A plate between a servo's motor and its gears; it positions both. Datum: middle of its underside, z up, x toward the output. Cases meet it at z 0 and z 2.

- Motor below, x -9.75: face at z -1.2, 5 mm boss, M1.6 holes at y ±5.5, 3.54 pinion up to z 3.4.
- Wheel, 15.66 diameter, x -0.75, z 2.25 to 3.25, meshes with that pinion and enters sideways.
- A turning cup of 7 bore surrounds the motor axis, z 3.65 to 6.7.
- Gear pins, 2.01 diameter, at x -0.75 and -9.75, in brass bushes with tops at z 2.2 and 6.3; 120 N.
- Bearing 6 x 12 x 3, inner ring fixed, x 10, from z 3.65; 236 N.
- Potentiometer below, x 10: face at z -3, 5 mm bush, screws at y ±6.4, 3 mm shaft upward.
- Upper case room 17.8 wide, round ends centred on x -9.75 and 10; lower room 37.2 x 17.2.
- M2 screws on 35 x 15; 0.5 cord seal rings on both faces.
- Passes a 41 x 21 opening. Yearly: 20,000.

So many seats on one plate call for moulding. PA6-GF30 is stiff enough, and the two brass bushes are moulded in.

Over the motor pinion stands a hood of 6.4 diameter, 0.3 clear inside the cup, with one bush in its top. A window lets the wheel reach the pinion; the mould's core rises through the plate to form it.

The bearing's stand is 7.2 across. At its foot 236 N x 3.15 mm gives about 22 MPa, before counting three 1.4 ribs that brace it. The wheel reaches x 7.08 and would cut into the stand, so a flat at x 7.35 lets it pass.

Two curved lips, 1 high, fit the upper room with 0.02 play a side; corner lugs locate the lower case. Pads below bring motor and potentiometer to their heights. Grooves 0.38 deep on both faces squeeze the rings 24%.

The part in CadQuery (millimetres):

```python
"""Gear deck."""

import math
import cadquery as cq

CASE_L, CASE_W, CASE_R = 40, 20, 1.5
COVER_H = 11.2
CENTRE_H = 14
DECK_H = 2
CENTRE_Z = COVER_H
DECK_Z = CENTRE_Z + CENTRE_H
TOP_Z = DECK_Z + DECK_H
WALL = 1.4
DRAFT, ROOT_R = 0.5, 0.3  # of the mouldings
SCREW_X = 17.5
SCREW_Y = 7.5
SCREW_HOLE = 2.2
SCREWS = [(i * SCREW_X, j * SCREW_Y) for i, j in ((1, 1), (-1, 1), (-1, -1), (1, -1))]
COLUMN_R, LUG_H, LUG_PLAY, LEAD_IN = 2, 1.2, 0.1, 0.3  # lugs round the screws locate deck and cover in the centre case
SEAL_INSET = 0.95
GROOVE_W = 0.65
GROOVE_H = 0.38


class Gear:
    def __init__(self, module, teeth, width):
        self.module, self.teeth, self.width = module, teeth, width


MOTOR_PINION, WHEEL_1 = Gear(0.3, 9, 2.3), Gear(0.3, 51, 1)
PINION_1 = Gear(0.3, 11, 3.25)
PINION_2 = Gear(0.4, 10, 5.4)
PINION_3, OUTPUT = Gear(0.5, 10, 6.25), Gear(0.5, 33, 4)
OUTPUT_X = 10
CENTRE_X = OUTPUT_X - OUTPUT.module * (OUTPUT.teeth + PINION_3.teeth) / 2
MOTOR_X = CENTRE_X - WHEEL_1.module * (WHEEL_1.teeth + MOTOR_PINION.teeth) / 2
DECK_BUSH_BORE = 2
LONG_PIN_L = 14
SHORT_PIN_L = 9
BUSH_D, BUSH_L, BUSH_PROUD = 3.5, 1.8, 0.2
BUSH_GROOVE_D, BUSH_GROOVE_W = 3, 0.9  # anchors the deck's bushes in the nylon
END_PLAY, FACE_PLAY, GEAR_GAP = 0.2, 0.05, 0.4  # each shaft floats by END_PLAY; wheels pass each other by GEAR_GAP at least
GEAR_1_Z = TOP_Z + BUSH_PROUD + FACE_PLAY
WHEEL_2_Z = GEAR_1_Z + WHEEL_1.width + GEAR_GAP
GEARS_TOP = GEAR_1_Z + PINION_1.width + FACE_PLAY + PINION_3.width
PINION_2_Z = GEARS_TOP - PINION_2.width
CEILING_Z = GEARS_TOP + END_PLAY / 2 + BUSH_PROUD
DECK_BUSHES = [(CENTRE_X, 0, TOP_Z + BUSH_PROUD - BUSH_L), (MOTOR_X, 0, PINION_2_Z - END_PLAY / 2 - BUSH_L)]
TOP_BUSH_Z = CEILING_Z - BUSH_PROUD
PINS_TOP = TOP_BUSH_Z + BUSH_L - END_PLAY
LOWER_BEARING = (6, 12, 3)
STAND_SEAT = LOWER_BEARING[0] + 0.03
LOWER_Z = WHEEL_2_Z  # the lower bearing lies just over the first wheel, in a skirt under the output's teeth
TOP_L = 40.4
TOP_W = 20.2
ROOM_W = 17.8
LIP_W, LIP_H, LIP_PLAY = 0.8, 1, 0.02
HOOD_D, HOOD_BORE, HOOD_ROOM, WINDOW_X, WINDOW_D = 6.4, 4.3, 1.7, 1, 6.7
STAND_D, STAND_BORE, STAND_FLAT = 7.2, 3.2, 2.65  # the first wheel passes a flat on the stand's unloaded side
PAD_H, MOTOR_PAD_D, SCREW_PAD_D, BUSH_PAD_D = 1.2, 8.6, 4.4, 5.5
BRACE_W, BRACE_R = 1.4, 6.5  # three ribs brace the stand against the last mesh
POT_BOSS_H, POT_SOCKET_D, POT_BOSS_D, POT_PILOT, POT_PILOT_L, RIB_W = 3, 7, 3.6, 1.3, 4.2, 0.9
MOTOR_BOSS_D = 5
MOTOR_Z = DECK_Z - PAD_H
MOTOR_SCREW_Y = 5.5
MOTOR_SCREW_L = 4
MOTOR_THREAD_L = 1.6
MOTOR_SCREW_HOLE = 1.7
MOTOR_SCREW_SINK = 3.5
MOTOR_SCREW_Z = MOTOR_Z + MOTOR_SCREW_L - MOTOR_THREAD_L
POT_SCREW_Y = 6.4
POT_BUSH_D = 5


def level(z, x=0):
    return cq.Workplane("XY", origin=(x, 0, z))


def at_height(z, x0, x1):
    """Selects the edges that lie at height z between x0 and x1, inside the lips."""
    return cq.selectors.BoxSelector((x0, -8.5, z - 0.1), (x1, 8.5, z + 0.1), boundingbox=True)


def rounded_block(length, width, radius, height):
    return level(0).rect(length, width).extrude(height).edges("|Z").fillet(radius)


def seal_line(outward=0):
    """The spigot that a seam's ring is stretched round, or a line so far outside it."""
    r = CASE_W / 2 - SCREW_Y - SEAL_INSET + outward
    return rounded_block(2 * (SCREW_X + r), 2 * (SCREW_Y + r), r, GROOVE_H)


def corners(radius, size=10):
    """The four corners of the case, each reaching radius past its screw."""
    return (
        level(0)
        .rarray(2 * (SCREW_X - radius) + size, 2 * (SCREW_Y - radius) + size, 2, 2)
        .rect(size, size)
        .extrude(-LUG_H)
        .edges("|Z")
        .fillet(radius)
    )


def lugs():
    """Four lugs that hang from z = 0 and enter the corners of the centre case."""
    room = CASE_L - 2 * (WALL + LUG_PLAY), CASE_W - 2 * (WALL + LUG_PLAY)
    return (
        level(0)
        .rect(*room)
        .extrude(-LUG_H)
        .faces("<Z")
        .edges()
        .chamfer(LEAD_IN)
        .intersect(corners(COLUMN_R))
        .cut(corners(SCREW_HOLE / 2 + 0.1))
    )


def stadium(x0, x1, width):
    return level(0, (x0 + x1) / 2).slot2D(x1 - x0 + width, width)


def hood_room():
    """The motor pinion's room in the deck, with its window toward the first wheel."""
    bore_r, window_r = HOOD_BORE / 2, WINDOW_D / 2
    bore_y = math.sqrt(bore_r**2 - WINDOW_X**2)
    window_y = math.sqrt(window_r**2 - WINDOW_X**2)
    room = (
        level(-PAD_H, MOTOR_X)
        .moveTo(WINDOW_X, -bore_y)
        .lineTo(WINDOW_X, -window_y)
        .threePointArc((window_r, 0), (WINDOW_X, window_y))
        .lineTo(WINDOW_X, bore_y)
        .threePointArc((-bore_r, 0), (WINDOW_X, -bore_y))
        .close()
        .extrude(PAD_H + DECK_H + HOOD_ROOM, taper=DRAFT)
    )
    return room.union(level(-PAD_H, MOTOR_X).circle(MOTOR_BOSS_D / 2 + 0.03).extrude(PAD_H + 0.2))


def stand_bore():
    """The potentiometer's socket, and the way of its shaft up through the bearing stand."""
    top = LOWER_Z + LOWER_BEARING[2] - FACE_PLAY - DECK_Z
    outline = [(0, -POT_BOSS_H), (POT_BUSH_D + 0.6, -POT_BOSS_H), (POT_BUSH_D + 0.06, LEAD_IN - POT_BOSS_H), (POT_BUSH_D + 0.06, 0),
               (STAND_BORE + 2 * top * math.tan(math.radians(DRAFT)), 0), (STAND_BORE, top), (0, top)]
    return (
        cq.Workplane("XZ", origin=(OUTPUT_X, 0, 0))
        .polyline([(d / 2, z) for d, z in outline])
        .close()
        .revolve(360, (0, 0, 0), (0, 1, 0))
    )


def make_deck_bush():
    groove = level((BUSH_L - BUSH_GROOVE_W) / 2).circle(BUSH_D).circle(BUSH_GROOVE_D / 2).extrude(BUSH_GROOVE_W)
    return level(0).circle(BUSH_D / 2).circle(DECK_BUSH_BORE / 2).extrude(BUSH_L).cut(groove)


groove = seal_line(GROOVE_W).cut(seal_line())
lip_w = ROOM_W - 2 * LIP_PLAY
stand, hood_top = LOWER_Z - DECK_Z, PINION_2_Z - END_PLAY / 2 - BUSH_PROUD - DECK_Z

# two lips locate the top case
lips = (
    stadium(MOTOR_X, OUTPUT_X, lip_w)
    .extrude(DECK_H + LIP_H)
    .faces(">Z")
    .edges()
    .chamfer(LEAD_IN)
    .cut(stadium(MOTOR_X, OUTPUT_X, lip_w - 2 * LIP_W).extrude(DECK_H + LIP_H))
    .cut(level(0, (MOTOR_X + OUTPUT_X) / 2).box(OUTPUT_X - MOTOR_X, CASE_W, CASE_W))
)
deck = rounded_block(TOP_L, TOP_W, CASE_R, DECK_H).union(lips).union(lugs())

# hood over the motor pinion, which carries the second gear
deck = (
    deck.union(level(DECK_H, MOTOR_X).circle(HOOD_D / 2).extrude(hood_top - DECK_H, taper=DRAFT))
    .edges(at_height(DECK_H, MOTOR_X - 5, MOTOR_X + 5))
    .fillet(ROOT_R)
)

# stand of the lower bearing
deck = (
    deck.union(level(DECK_H, OUTPUT_X).circle(STAND_D / 2).extrude(stand - DECK_H, taper=DRAFT))
    .edges(at_height(DECK_H, OUTPUT_X - 5, OUTPUT_X + 5))
    .fillet(ROOT_R)
)
brace_h = stand - DECK_H - GEAR_GAP
seat = (
    level(stand, OUTPUT_X)
    .circle(STAND_SEAT / 2)
    .extrude(LOWER_BEARING[2] - FACE_PLAY)
    .faces(">Z")
    .edges()
    .chamfer(LEAD_IN)
)
deck = (
    deck.union(level(DECK_H, OUTPUT_X).slot2D(2 * BRACE_R, BRACE_W, 90).extrude(brace_h, taper=DRAFT))
    .union(level(DECK_H, OUTPUT_X + BRACE_R / 2).slot2D(BRACE_R, BRACE_W).extrude(brace_h, taper=DRAFT))
    .union(seat)
)

# flat for the first wheel
deck = deck.cut(
    level(DECK_H, OUTPUT_X - 1.5 * STAND_FLAT)
    .rect(STAND_FLAT, 2 * STAND_D)
    .extrude(stand + LOWER_BEARING[2], taper=-DRAFT)
)

# pads for the motor's face and under the bush
deck = (
    deck.union(
        level(0, MOTOR_X)
        .circle(MOTOR_PAD_D / 2)
        .extrude(-PAD_H)
        .union(level(0, MOTOR_X).slot2D(2 * MOTOR_SCREW_Y + SCREW_PAD_D, SCREW_PAD_D, 90).extrude(-PAD_H))
    )
    .union(level(0, CENTRE_X).circle(BUSH_PAD_D / 2).extrude(-PAD_H))
    .edges(at_height(0, MOTOR_X - 5, CENTRE_X + 5))
    .fillet(ROOT_R)
)

# seat of the potentiometer
pot_screws = [(0, POT_SCREW_Y), (0, -POT_SCREW_Y)]
pot_seat = (
    level(0, OUTPUT_X)
    .circle(POT_SOCKET_D / 2)
    .extrude(-POT_BOSS_H)
    .union(level(0, OUTPUT_X).rect(RIB_W, 2 * POT_SCREW_Y).extrude(-POT_BOSS_H))
    .union(level(0, OUTPUT_X).pushPoints(pot_screws).circle(POT_BOSS_D / 2).extrude(-POT_BOSS_H))
)
deck = deck.union(pot_seat).edges(at_height(0, OUTPUT_X - 5, OUTPUT_X + 5)).fillet(ROOT_R)

deck = deck.cut(hood_room()).cut(stand_bore())
for x, y, z in DECK_BUSHES:
    deck = deck.cut(make_deck_bush().translate((x, y, z - DECK_Z)))

deck = deck.cut(level(-POT_BOSS_H, OUTPUT_X).pushPoints(pot_screws).circle(POT_PILOT / 2).extrude(POT_PILOT_L))

motor_screws = level(MOTOR_SCREW_Z - DECK_Z, MOTOR_X).pushPoints([(0, MOTOR_SCREW_Y), (0, -MOTOR_SCREW_Y)])
deck = deck.cut(motor_screws.circle(MOTOR_SCREW_HOLE / 2).extrude(-MOTOR_SCREW_L, combine=False))
motor_sinks = level(MOTOR_SCREW_Z - DECK_Z, MOTOR_X).pushPoints([(0, MOTOR_SCREW_Y), (0, -MOTOR_SCREW_Y)])
deck = deck.cut(motor_sinks.circle(MOTOR_SCREW_SINK / 2).extrude(DECK_H, combine=False))

for x, length in ((CENTRE_X, LONG_PIN_L), (MOTOR_X, SHORT_PIN_L)):  # the pins stop on the floors of these holes
    deck = deck.cut(level(PINS_TOP - DECK_Z, x).circle(DECK_BUSH_BORE / 2).extrude(-length))

deck = (
    deck.cut(level(0).pushPoints(SCREWS).circle(SCREW_HOLE / 2).extrude(DECK_H))
    .cut(groove)
    .cut(groove.translate((0, 0, DECK_H - GROOVE_H)))
)

result = deck
```
